This is the left half of the rear gearbox of an RC toy truck, 100,000 a year. It closes on the right half at Y 0. Millimetres from the wheel axle on that plane: X forward, Y outward, Z up.

- Wheel axle: 3 across, wheel hub at Y 37.7. Its gear has a hub of about 6.0 that ends at Y 13.3.
- Two fixed shafts, 2 across, to Y 15: X −23.7, Z 8.0 with a gear face at Y 12.5; X −13.2, Z 2.3 with a gear face at Y 8.8.
- Motor: 20 across, 15 over its flats, 25 long, or 27 with the boss on its back, at X −35.5, Z 9.8. Its face is at Y 16.2, with a 6 mm nose and the shaft inward. Its pinion, 7.3 across, is already on the shaft when it goes in.
- Chassis: an 8.6 slot round the axle at Y 37, open at the top and closed by a finger of the truck's body at Z 4.4; a rib at Y 43.4 that keeps the motor in; and a post at X −17, Y 20.5, Z 21, with the circuit board at Z 23.

The wheel, at Y 46, carries 3 N and 0.057 N m. Gears are greased.

Steel shafts sit in the case and the axle runs in it, so it is moulded in PA6, which is tough and wears well with grease. Every bore, pocket and boss lies along Y, so a plain two-part mould opens at the joint face.

The wheel hangs outside its bearings. A long snout therefore carries the axle out to Y 37.4, 0.3 mm from the wheel hub, while the gear's own hub runs in a second bore near Y 11.5. Over that span of about 24 mm the 3 N at the wheel becomes only some 4.4 N at the outer bearing. The snout also drops into the chassis slot and locates the gearbox.

The motor slides in from outside, into a pocket whose flats stop it turning. Walls are 1.2 mm, but the motor pocket's thins to 0.9 at its mouth, and the snout's is about 1.9, or 2.6 round the bearing. Left solid from the gear room's end at Y 12.9, the floor under the motor's face would be 3.3 mm thick, nearly three times the wall, and would sink and slow the moulding. It is therefore cored from the gear side to Y 15.0, which leaves 1.2 mm, with the boss round the nearby shaft left standing. Two towers take screws into the other half, and an ear with an open slot is held between the chassis post and the circuit board.

The model, in CadQuery:

```python
"""Left drive case. Z is measured from the floor, 22 below the wheel axle."""

import math
import cadquery as cq

WALL = 1.5
BORE_DRAFT = 0.6
PLAY = 0.2  # end gap between a gear and its boss
CLEAR_D = 2.6
HEAD_ROOM_D = 5.0
BOSS_D = 4.4
TOWER_D = 7.4
SHAFT_D = 2.0
AXLE_Z = 22.0
DRIVE_AXLE = (0.0, AXLE_Z)
WHEEL_Y = 38.2
HUB_END = -0.5
BEARING_Y = WHEEL_Y + HUB_END - 0.3
BOARD_SCREWS, BOARD_Z = [(-17.0, -20.5), (-17.0, 20.5)], 45.0
BOARD_X = -17.0
FINE = 0.5
MESH = 0.08  # the fine wheels stand this much closer, against the play of their bores
PINION_T, STEP_T, AXLE_T = 12, 36, 42
MOTOR_D = 20.0
MOTOR_FLATS = 15.0
DRIVE_MOTOR, DRIVE_MOTOR_Y, DRIVE_WALL_Y = (-35.5, 31.8), 16.2, 14.1
DRIVE_SCREWS = [(-11.0, 38.5), (12.3, 13.6)]
SECOND_GEAR_Y = 8.8
FIRST_GEAR_Y = 12.5


def polar(centre, r, angle):
    return (centre[0] + r * math.cos(math.radians(angle)), centre[1] + r * math.sin(math.radians(angle)))


def heading(a, b):
    return math.degrees(math.atan2(b[1] - a[1], b[0] - a[0]))


def meeting(a, ra, b, rb):
    """The point ra from a and rb from b, to the left of the way from a to b."""
    d = math.dist(a, b)
    return polar(a, ra, heading(a, b) + math.degrees(math.acos((ra * ra + d * d - rb * rb) / (2 * ra * d))))


def rect(u0, u1, v0, v1):
    return [(u0, v0), (u1, v0), (u1, v1), (u0, v1)]


def around(at, du, dv):
    return rect(at[0] - du / 2, at[0] + du / 2, at[1] - dv / 2, at[1] + dv / 2)


def outline(workplane, corners, inset=0):
    """A closed wire through anticlockwise corners (u, v) or (u, v, radius), moved in by inset."""
    points = [cq.Vector(c[0], c[1]) for c in corners]
    arcs = []
    for k, corner in enumerate(corners):
        a = (points[k] - points[k - 1]).normalized()
        b = (points[(k + 1) % len(points)] - points[k]).normalized()
        bend = math.atan2(a.cross(b).z, a.dot(b))
        tip = points[k] + cq.Vector(-a.y - b.y, a.x + b.x) * (inset / (1 + a.dot(b)))
        r = corner[2] - inset * math.copysign(1, bend) if len(corner) > 2 else 0
        reach = r * math.tan(abs(bend) / 2)
        middle = tip + (b - a).normalized() * (r / math.cos(bend / 2) - r)
        arcs.append((r, tip - a * reach, middle, tip + b * reach))
    path = workplane.moveTo(arcs[-1][3].x, arcs[-1][3].y)
    for r, start, middle, end in arcs:
        path = path.lineTo(start.x, start.y)
        if r:
            path = path.threePointArc((middle.x, middle.y), (end.x, end.y))
    return path.close()


def prism(corners, a, b, draft=BORE_DRAFT, inset=0):
    """The outline carried along Y from a, where it has its size, to b, narrowing by the draft."""
    narrowing = abs(b - a) * math.tan(math.radians(draft))
    near = outline(cq.Workplane("XZ", origin=(0, a, 0)), corners, inset).val()
    far = outline(cq.Workplane("XZ", origin=(0, b, 0)), corners, inset + narrowing).val()
    return cq.Workplane(obj=cq.Solid.makeLoft([near, far], True))


def peg(at, d, a, b, draft=BORE_DRAFT):
    """A round boss or core pin along Y from a, where it is d across, to b."""
    length = abs(b - a)
    end_r = d / 2 - length * math.tan(math.radians(draft))
    return cq.Workplane(obj=cq.Solid.makeCone(d / 2, end_r, length, cq.Vector(at[0], a, at[1]), cq.Vector(0, b - a, 0)))


def turned(at, profile):
    """A profile of (radius, place on the axis) revolved about the Y axis through at."""
    return cq.Workplane("XY", origin=(at[0], 0, at[1])).polyline(profile).close().revolve(360, (0, 0, 0), (0, 1, 0))


def socket(at, d, a, b, lead=0.3):
    """A seat from its mouth at a to b, with a lead-in."""
    return turned(at, [(0, a), (d / 2 + lead, a), (d / 2, a + lead), (d / 2, b), (0, b)])


def counterbore(at, outside, tip):
    """The well for a screw's head and driver inside a tower, with the hole through its floor."""
    floor = tip + WALL
    mouth = HEAD_ROOM_D / 2 + 0.01 * abs(floor - outside)
    return turned(at, [(0, outside), (mouth, outside), (HEAD_ROOM_D / 2 - 0.05, floor), (CLEAR_D / 2, floor), (CLEAR_D / 2, tip), (0, tip)])


def open_slot(at, a, b):
    """A screw's slot, which widens toward its open end."""
    r = CLEAR_D / 2
    x, y = at
    corners = [(x - r, y - r, r - 0.05), (x + r, y - r, r - 0.05), (x + r + 0.2, y + 12), (x - r - 0.2, y + 12)]
    return outline(cq.Workplane("XY", origin=(0, 0, a)), corners).extrude(b - a)


def centres(pinion, wheel):
    return FINE * (pinion + wheel) / 2 - MESH


SECOND_SHAFT = polar(DRIVE_AXLE, centres(PINION_T, AXLE_T), 170)
FIRST_SHAFT = meeting(DRIVE_MOTOR, centres(PINION_T, STEP_T), SECOND_SHAFT, centres(PINION_T, STEP_T))


def can(at, a, b, grow=0):
    """The section of a 130 motor: round, with two flats."""
    return peg(at, MOTOR_D + 2 * grow, a, b).intersect(prism(around(at, 30, MOTOR_FLATS + 2 * grow), a, b))


wall, y = 1.2, DRIVE_WALL_Y
edge = [(12.4, 9.6, 12.3), (12.4, 30.4, 12.2), (-9, 42.4, 3), (-12.6, BOARD_Z), (-21.4, BOARD_Z), (-24, 42), (-33, 41.9, 4), (-36, 36), (-34, 22.6), (-9, 9.6, 10)]
pocket_end = DRIVE_MOTOR_Y + 17
seats = [(FIRST_SHAFT, FIRST_GEAR_Y + PLAY), (SECOND_SHAFT, SECOND_GEAR_Y + PLAY)]

case = (
    prism(edge, 0, y)
    .union(can(DRIVE_MOTOR, 0, pocket_end, 1.5))
    .union(peg(DRIVE_AXLE, 8.9, y - 1, BEARING_Y))
    .union(prism(rect(BOARD_X - 4, BOARD_X + 4, BOARD_Z - 2, BOARD_Z - 0.15), y - 1, 24))
)
for at in DRIVE_SCREWS:
    case = case.union(peg(at, TOWER_D, 0, y))
for at in (FIRST_SHAFT, SECOND_SHAFT):
    case = case.union(peg(at, BOSS_D, y - 1, y + 2.2))

# The core under the motor leaves its floor as thick as a wall, and the first shaft's boss standing.
core = prism(edge, 0, y - wall, inset=wall)
for at in DRIVE_SCREWS:
    core = core.cut(peg(at, TOWER_D + 0.2, y, -0.1))
motor_core = can(DRIVE_MOTOR, 0, DRIVE_MOTOR_Y - wall, 0.3).cut(peg(FIRST_SHAFT, BOSS_D + 0.2, DRIVE_MOTOR_Y, -0.1))
case = case.cut(core).cut(motor_core)

case = case.union(peg(DRIVE_AXLE, 8.6, y - 1, 9.4))
for at, face in seats:
    case = case.union(peg(at, BOSS_D, y - 1, face))

case = (
    case.cut(can(DRIVE_MOTOR, pocket_end, DRIVE_MOTOR_Y, 0.22))
    .cut(peg(DRIVE_MOTOR, 7.8, DRIVE_MOTOR_Y, y - 2))
    .cut(turned(DRIVE_AXLE, [(0, 9.4), (3.4, 9.4), (3.11, 9.7), (3.07, 13.5), (2.6, 13.5), (2.4, 32), (1.6, 33), (1.55, 38), (0, 38)]))
    .cut(open_slot(BOARD_SCREWS[1], BOARD_Z - 3, BOARD_Z + 1))
)
for at, face in seats:
    case = case.cut(socket(at, SHAFT_D + 0.05, face, 15.2))
for at in DRIVE_SCREWS:
    case = case.cut(counterbore(at, DRIVE_WALL_Y, 0))

result = case
```
